An ultrasonic module looks ahead from the nose of a small walking robot. Design its mount, 3,000 a year.

The mount stands between two horizontal plates whose facing surfaces are 25 mm apart. Its front is flush with their front edges. Both plates have 2.2 mm holes at x = ±12.5, 7 mm behind that front plane.

Measured from the centre of the front, the module has two barrels of 16 mm diameter at x = ±13.15, which must look out freely. Its board is 46 × 21 mm and sits behind the mount on four spacers 2 mm high, with M2 threads at (±21, ±8.5). Its lead leaves to the rear.

The module weighs about 8 g, so the real load is the robot walking into a wall. The front legs swing past on both sides and leave 49 mm of width.

One bent piece can face the sensor forward and join both plates, so I use a shallow channel: a face of 48 × 25 mm with a tab at top and bottom. It is 1.2 mm 5052-H32, laser cut and bent twice with an inside radius of one thickness.

Between the tabs there is 22.6 mm, room for the 21 mm board. The tabs reach 10.5 mm back, which leaves 3.5 mm behind the hole centres. They are tapped M2, three pitches deep, so the screws come from outside the plates and need no nuts.

The barrels pass through 16.6 mm holes, 0.3 mm clear all round. The face is wider than the 33 mm tabs because the module's screws sit at ±21. Relief slots 1.2 mm wide therefore part the face from the ends of each bend, so the metal does not tear there. A notch 11 mm wide divides the lower tab.

The model, in CadQuery:

```python
"""Sensor bracket. The face's outside lies on z = 0, the tabs point to -z."""

import cadquery as cq

THIN_SHEET = 1.2
THIN_BEND = 2 * THIN_SHEET  # outside radii; 5052-H32 needs one thickness inside
M2 = 2.0
M2_CLEAR = 2.2
POST_L = 25.0
NOSE_Y = 70.5
EYE_D = 16.0
EYE_PITCH = 26.3
EYE_PLAY = 0.6
SONAR_HOLE_XY = (21.0, 8.5)
FACE_W, TAB_W, TAB_L, TAB_HOLE_XY, FACE_NOTCH = 48.0, 33.0, 10.5, (12.5, -63.5), (11.0, 6.5)
FACE_RELIEF = (THIN_SHEET, THIN_BEND + 0.7)


def four(x, y):
    """A place in all four quadrants."""
    return list(dict.fromkeys((a * x, b * y) for b in (1, -1) for a in (1, -1)))


def channel_block(width, height, bend):
    """A block as long as the tabs are wide, standing on their ends, its two upper edges rounded."""
    return (
        cq.Workplane("XY", origin=(0, 0, -TAB_L))
        .box(TAB_W, width, height, centered=(True, True, False))
        .edges("|X and >Z")
        .fillet(bend)
    )


TAB_HOLES = [(k * TAB_HOLE_XY[0], TAB_HOLE_XY[1]) for k in (1, -1)]
EYES = [(k * EYE_PITCH / 2, 0) for k in (1, -1)]


def bracket_face():
    """The sensor bracket's face without its bends, centred on the origin."""
    bends = (
        cq.Workplane("XY")
        .pushPoints(four(0, POST_L / 2))
        .rect(TAB_W, 2 * THIN_BEND)
        .extrude(-THIN_SHEET)
    )
    reliefs = (
        cq.Workplane("XY")
        .pushPoints(four((TAB_W + FACE_RELIEF[0]) / 2, POST_L / 2))
        .slot2D(2 * FACE_RELIEF[1], FACE_RELIEF[0], 90)
        .extrude(-THIN_SHEET)
    )
    return (
        cq.Workplane("XY")
        .rect(FACE_W, POST_L)
        .extrude(-THIN_SHEET)
        .edges("|Z")
        .fillet(1)
        .cut(bends)
        .cut(reliefs)
    )


# the notch parts the lower tab in two
notch = (
    cq.Workplane("XY", origin=(0, -POST_L / 2, 0))
    .rect(FACE_NOTCH[0], 2 * FACE_NOTCH[1])
    .extrude(-TAB_L)
    .edges("|Z")
    .fillet(1.5)
)
eyes = cq.Workplane("XY").pushPoints(EYES).circle((EYE_D + EYE_PLAY) / 2).extrude(-THIN_SHEET)
sonar_holes = (
    cq.Workplane("XY")
    .pushPoints(four(*SONAR_HOLE_XY))
    .circle(M2_CLEAR / 2)
    .extrude(-THIN_SHEET)
)
tab_holes = (
    cq.Workplane("XZ")
    .pushPoints([(x, -NOSE_Y - y) for x, y in TAB_HOLES])
    .circle(M2 / 2)
    .extrude(POST_L / 2, both=True)
)

bracket = (
    channel_block(POST_L, TAB_L, THIN_BEND)
    .cut(channel_block(POST_L - 2 * THIN_SHEET, TAB_L - THIN_SHEET, THIN_BEND - THIN_SHEET))
    .union(bracket_face())
    .cut(notch)
    .edges("|Y")
    .edges("<Z")
    .fillet(1)
    .cut(eyes)
    .cut(sonar_holes)
    .cut(tab_holes)
)

result = bracket
```
